Four fixed beams carry the rotors of a spraying drone, two rotors to a beam; 40,000 beams are needed a year. Measured outward from the aircraft's centre, the body clamps the beam from 70 to 116 mm, and a 4.9 mm peg enters it from above at 94 mm. A circuit board reaches out to 62 mm. A forked joint is bonded round the outer end from 331 to 373 mm, with upright 6 mm sleeves passing through at 338.5 and 359 mm. Each rotor pushes up with 50 N, 693 mm out and 288 mm to one side; either may stop alone. Four 3.6 mm power leads and two 2.4 mm signal cables run inside, and in two of the four beams a 2 mm aerial cable. It works outdoors in rain and farm chemicals, and every gram counts.

Both rotors together bend the beam with 100 N x (693 - 116) mm = 58 N m at the body. One alone twists it with 50 x 0.288 = 14 N m. A round tube would leave that twist to friction and the peg, so I choose an oval, 44 wide and 30 high, which can't turn in its seats. With a 1.5 mm wall its section modulus is 1,480 mm³ and the stress 39 MPa, low for 6063-T6. The inside, 41 x 27 mm, leaves ample room for the leads.

The oval is extruded, sawn to 305 mm, drilled in a jig, deburred inside and out so that no edge cuts the leads, and painted; it weighs about 145 g. The outer 40 mm are masked from the paint, because the forked joint's glue must grip the metal. It runs from 68 to 373 mm. The sleeve holes are 6.1 mm and go through both walls. The peg's hole is 5 mm and goes through the top wall only, so the lower one stays whole.

The part in CadQuery (millimetres):

```python
"""Boom."""

import cadquery as cq

FORK_U = 380
BOOM_W, BOOM_H, BOOM_WALL, BOOM_IN, BOOM_OUT = 44, 30, 1.5, 68, 373  # wall and ends
LIMITER_D = 6
FORK_BOLTS = (-41.5, -21)
CAP_PEG = 94

boom = (
    cq.Workplane("YZ", origin=(BOOM_IN, 0, 0))
    .slot2D(BOOM_W, BOOM_H)
    .slot2D(BOOM_W - 2 * BOOM_WALL, BOOM_H - 2 * BOOM_WALL)
    .extrude(BOOM_OUT - BOOM_IN)
)

above = cq.Workplane("XY", origin=(0, 0, BOOM_H))
fork_holes = (
    above.pushPoints([(FORK_U + x, 0) for x in FORK_BOLTS])
    .circle((LIMITER_D + 0.1) / 2)
    .extrude(-2 * BOOM_H)
)
peg_hole = above.center(CAP_PEG, 0).circle(5 / 2).extrude(-BOOM_H)

result = boom.cut(fork_holes).cut(peg_hole)
```
